A telescopic spring strut helps to straighten a prosthetic knee. This is its upper half. Distances run down the strut from the upper pin.

- Crank: a 3 mm plate with a 4 mm bushed hole and a 4.5 mm tip radius. It turns 132° about the pin, which is 4 mm in diameter and 8 mm long.
- Axle boss: 20 mm across, overlaps the strut's plane; the pin passes 16 mm from its centre.
- Compression spring: 6.6 mm inside, 10.2 mm outside, its upper end at 12 mm. Force 130 to 193 N. It must not buckle.
- Lower half: a tube with a 4.00 mm bore, 32 mm deep. Its mouth lies at 82.6 mm when the strut is longest and at 65.6 mm when shortest.
- The halves must always overlap by 12 mm.
- Frame wall 5.5 mm to one side.
- Sweat, little grease.

Three diameters on one axis make this a turned part, in stainless 303 because it lives in sweat and is lightly loaded.

The head is 9.4 mm, which leaves 0.8 mm to the frame wall. Its end is a half ball about the pin, 4.7 mm in radius, so it passes the axle boss with more than 1 mm to spare at every angle. A slot 3.2 mm wide, reaching 9 mm below the pin, takes the 3 mm crank, and the pin is bonded into a reamed cross hole.

The spring bears on the head's lower face at 12 mm. Below it a 6.3 mm core fills the spring's bore and keeps it from buckling. The core stops at 63 mm, 2.6 mm above the tube's mouth when the strut is shortest.

From there a 3.95 mm slide runs to 95 mm. It reaches 12.4 mm into the tube at the strut's longest, and stays 2.6 mm off the bottom of the bore at its shortest.

CAD program (CadQuery, mm):

```python
"""Assist rod. The strut's upper half, about the pin in its fork."""

import math
import cadquery as cq

BONDED = 0.03
ASSIST_T = 3
ASSIST_PIN = (4, 8)
STRUT_D, STRUT_CORE, STRUT_SLIDE, STRUT_PLAY = 9.4, 6.3, 4, 0.05
STRUT_FORK, STRUT_HEAD, STRUT_SPIGOT, STRUT_ROD = 9, 12, 63, 95  # down from the crank's pin
SLIDE_PLAY = 0.1


def assist_rod_blank():
    r, core, slide = STRUT_D / 2, STRUT_CORE / 2, (STRUT_SLIDE - STRUT_PLAY) / 2
    return (
        cq.Workplane("XZ")
        .polyline([
            (0, r), (0, -STRUT_ROD), (slide - 0.3, -STRUT_ROD), (slide, 0.3 - STRUT_ROD),
            (slide, -STRUT_SPIGOT), (core - 0.5, -STRUT_SPIGOT), (core, 1.5 - STRUT_SPIGOT),
            (core, -STRUT_HEAD), (r, -STRUT_HEAD), (r, 0),
        ])
        .threePointArc((r * math.sqrt(0.5), r * math.sqrt(0.5)), (0, r))
        .close()
        .revolve(360, (0, 0), (0, 1))
    )


STRUT_SLOT = ASSIST_T + 2 * SLIDE_PLAY

slot = (
    cq.Workplane("XY", origin=(0, 0, -STRUT_FORK))
    .box(STRUT_SLOT, 2 * STRUT_D, STRUT_FORK + STRUT_D, centered=(True, True, False))
)
pin_bore = cq.Workplane("YZ").circle((ASSIST_PIN[0] + BONDED) / 2).extrude(STRUT_D, both=True)

rod = assist_rod_blank().cut(slot).cut(pin_bore)

result = rod
```
